One shaft joins a 3.7 kW motor to two pump impellers hung below it, turns upright at about 3,500 rpm, and carries 10.1 N m and a downward pull of 1,500 N. Heights are from the lower face of the lower bearing (30 x 72 x 19), which takes that pull: a clamped stack of 20 mm bores, with two hubs for 6 mm keys centred at −257.6 and −179.6, fills −268.6 to −138.1, a 28 mm lip seal sits at −14 to −7, the rotor core (35 mm bore) at 139 to 239, the upper bearing (25 x 52 x 15) at 281 to 296, a 22 mm lip seal at 299.5 to 306.5, and a fan hub of 17 mm with a flat 7 mm from the axis at 313 to 338. We need 3,000 a year.

The bearings, seals and hubs set most diameters, so the order of the steps is what I choose. The thickest is a 38 mm collar above the lower bearing, and every step falls from there toward both ends. Parts slide on from either end, and the bar is turned between centres. The collar rests on the bearing's inner ring and passes the pull into it; a circlip groove below holds the ring up.

C45 is ample. Beside a 3.5 mm deep keyway a circle of 16.5 mm remains, so 10.1 N m gives 11.5 MPa.

The stack is clamped against a shoulder by an M16 x 1.5 thread at the lower end. Two flats 10 mm apart below it let a spanner hold the shaft while the nuts are turned. Both seal tracks are smaller than the bearing seats next to them, so no bearing scrapes them, and each has a long lead-in for the lip. Seats and tracks are ground. The lips run on the tracks at 4.0 and 5.1 m/s, where soft C45 wears a groove and the seal leaks, so both tracks are induction-hardened to 55 HRC first, and the grinding takes out what the heat has warped. On the lower track the hardening stops at the bearing seat's shoulder, 4.4 mm short of the circlip groove, which stays tough.

CAD program (CadQuery, mm):

```python
"""Shaft, upright, with z = 0 at its lower end; the lower face of the lower bearing is at z = 297.6."""

import math
import cadquery as cq

PLAY = 0.04  # half of it comes off the diameter of the 20 mm seat
SPIGOT_H = 6.5
COVER_H = 49
STAGE_H = 78
VANE_H = 10
VANE_GAP = 0.4
SHROUD_T = 3.5
HUB_L = 22
HUB_BACK = 1
SEAT_D = 20
KEY_W = 6
KEY_L = 14
KEY_SHAFT = 3.5
STUB_D, STUB_L, STUB_FLATS = 13, 8, 10  # a spanner holds the shaft here while the nuts are turned
BODY_H = 174
SLEEVE_L, SHIM_T = 30, 0.5  # each impeller has its own shim, picked at assembly to give the vane gap
BELL_H = 114
LOWER_BEARING = (30, 72, 19)
LOWER_BEARING_Z = 16
LOWER_SEAL = (28, 47, 7)
HOUSING_L = 182
UPPER_BEARING = (25, 52, 15)
UPPER_BEARING_Z = 1
UPPER_SEAL = (22, 40, 7)
SHIELD_HUB_H = 29
CORE_L = 100
ROTOR_BORE = 35
FAN_HUB_L = 25
FAN_SEAT = 17
FAN_FLAT = 7
STAGE_Z = COVER_H
BODY_Z = STAGE_Z + STAGE_H
BELL_Z = BODY_Z + BODY_H
HOUSING_Z = BELL_Z + BELL_H
SHIELD_Z = HOUSING_Z + HOUSING_L
CORE_Z = HOUSING_Z + (HOUSING_L - CORE_L) / 2
IMPELLER_Z = [z + SPIGOT_H + VANE_GAP + VANE_H + SHROUD_T for z in (STAGE_Z, BODY_Z)]  # the backs of the shrouds
HUB_Z = [z + HUB_BACK - HUB_L for z in IMPELLER_Z]
SPACER_Z, SLEEVE_Z = [z + HUB_L + SHIM_T for z in HUB_Z]
SHAFT_Z = HUB_Z[0] - 21 - STUB_L
FAN_Z = SHIELD_Z + SHIELD_HUB_H + 4
FAN_CLIP_Z = FAN_Z + FAN_HUB_L + 0.1
SHAFT_STEPS = [(d, z - SHAFT_Z) for d, z in [
    (STUB_D, SHAFT_Z + STUB_L),
    (16, HUB_Z[0] + 1),  # M16 x 1.5
    (SEAT_D - PLAY / 2, SLEEVE_Z + SLEEVE_L),
    (25, BELL_Z - 6),
    (LOWER_SEAL[0], BELL_Z + LOWER_BEARING_Z - 6),  # seal track, induction-hardened to 55 HRC, then ground
    (LOWER_BEARING[0] + 0.01, BELL_Z + LOWER_BEARING_Z + LOWER_BEARING[2]),  # k5
    (38, CORE_Z),
    (ROTOR_BORE + 0.05, CORE_Z + CORE_L + 4),
    (31, SHIELD_Z + UPPER_BEARING_Z),
    (UPPER_BEARING[0] + 0.01, SHIELD_Z + UPPER_BEARING_Z + UPPER_BEARING[2]),  # k5
    (UPPER_SEAL[0], FAN_Z),  # seal track, hardened and ground likewise
    (FAN_SEAT, FAN_Z + FAN_HUB_L + 4)]]
SHAFT_GROOVES = [(d, z - SHAFT_Z, width) for d, z, width in [  # diameter, from, width
    (13.7, HUB_Z[0] - 2, 3), (SEAT_D - 0.6, SLEEVE_Z + SLEEVE_L - 2, 2),  # reliefs, of the thread and of the impellers' shoulder
    (28.6, BELL_Z + LOWER_BEARING_Z - 1.6, 1.6), (16.2, FAN_CLIP_Z, 1.1)]]  # DIN 471
KEYS_Z = [z + HUB_L / 2 - SHAFT_Z for z in HUB_Z]


def shaft_profile(steps):
    """Corners (r, z) of a run of steps that grow from its first end. Each has a lead-in; that of a seal's track is to DIN 3760."""
    points, start = [], 0
    for d, end in steps:
        rise, run = (1.4, 3.5) if round(d) in (LOWER_SEAL[0], UPPER_SEAL[0]) else (0.6, 1)
        if not points or d / 2 - rise > points[-1][0] + 0.3:  # a shoulder is left under the lead-in
            points.append((d / 2 - rise, start))
        points += [(d / 2, start + run), (d / 2, end)]
        start = end
    return points[:-1]


def shaft_ends(steps):
    """The profiles of pump end and fan end, each measured from its own end to the thickest step."""
    collar = steps.index(max(steps))
    return shaft_profile(steps[:collar + 1]), shaft_profile([(steps[i][0], SHAFT_L - steps[i - 1][1]) for i in range(len(steps) - 1, collar - 1, -1)])


SHAFT_L = SHAFT_STEPS[-1][1]
CENTRE = [(0, 4), (4 * math.tan(math.radians(30)), 0)]  # a 60 degree centre hole

pump_end, fan_end = shaft_ends(SHAFT_STEPS)
shaft = (
    cq.Workplane("XZ")
    .polyline([*CENTRE, *pump_end, *[(r, SHAFT_L - z) for r, z in (CENTRE + fan_end)[::-1]]])
    .close()
    .revolve(360, (0, 0, 0), (0, 1, 0))
)

flats = (
    cq.Workplane("YZ")
    .rarray(STUB_FLATS + STUB_D, 1, 2, 1)
    .box(STUB_D, 2 * STUB_L, 2 * STUB_D)
    .edges("|X")
    .fillet(2.5)
)
shaft = shaft.cut(flats)

for d, z, width in SHAFT_GROOVES:
    shaft = shaft.cut(cq.Workplane("XY", origin=(0, 0, z)).circle(16).circle(d / 2).extrude(width))

keyways = (
    cq.Workplane("YZ", origin=(SEAT_D / 2 - KEY_SHAFT, 0, 0))
    .pushPoints([(0, z) for z in KEYS_Z])
    .slot2D(KEY_L, KEY_W, 90)
    .extrude(KEY_W)
)
shaft = shaft.cut(keyways)

# the flat that drives the fan
fan_flat = cq.Workplane("XY", origin=(FAN_FLAT, 0, FAN_Z - SHAFT_Z)).box(
    SEAT_D, SEAT_D, 2 * FAN_HUB_L, centered=(False, True, False)
)
result = shaft.cut(fan_flat)
```
